On top of the pump's oil case is a threaded hole, M24x1.5, through which oil is poured in. Your part closes it and lets the case breathe, since the air inside warms and is stirred by the crank.

From the seat face down, the hole has a 30.5 mm recess 2 mm deep for a 24 x 2.5 O-ring, then a 24.5 mm relief to 4 mm deep, then thread to the inside of the case wall, about 11 mm down. A hexagonal dust cover goes over your part: 48 mm across flats inside, with its roof 21.5 mm above the seat. An open-cell foam ring, 26 mm bore and 10 mm thick, grips your part and holds the cover on. The fitter uses fingers or a spanner. Expect warm oil splash, with no pressure. We need 300 a year.

Nothing loads this cap but the spanner and the O-ring, so plastic will do. At 300 a year I machine it from ABS rod and avoid a threaded mould.

A hexagon 40 mm across flats and 5 mm thick covers the 30.5 mm recess and presses the O-ring from 2.5 to 2 mm, a 20 % squeeze. It leaves 4 mm all round inside the dust cover for air and takes a spanner once the cover is off.

Above it a round boss of 30 mm stretches the foam's 26 mm bore, which gives the grip. The boss ends 16 mm above the seat, so the vent isn't blocked by the roof. The thread reaches 13 mm down, 9 mm of it past the relief. About 7 mm of that engages, nearly five turns, which is enough for a cap that only squeezes an O-ring; the last 2 mm stand inside the case. A 3 mm hole runs through the whole length as the breather, and the foam filters what passes.

The model, in CadQuery:

```python
"""Filler cap."""

import math

import cadquery as cq

FILLER_M = 24
FILLER_HEX, FILLER_BOSS, FILLER_THREAD, VENT_D = (40, 5), (30, 16), 13, 3

(flats, flange), (d, h) = FILLER_HEX, FILLER_BOSS

thread = (
    cq.Workplane("XY")
    .circle(FILLER_M / 2)
    .extrude(-FILLER_THREAD)
    .faces("<Z")
    .edges()
    .chamfer(1.2)
)
boss = cq.Workplane("XY").circle(d / 2).extrude(h)

cap = (
    cq.Workplane("XY")
    .polygon(6, flats / math.cos(math.radians(30)))
    .extrude(flange)
    .union(boss)
    .union(thread)
    .faces(">Z")
    .workplane(origin=(0, 0, h))
    .hole(VENT_D)
)

result = cap
```
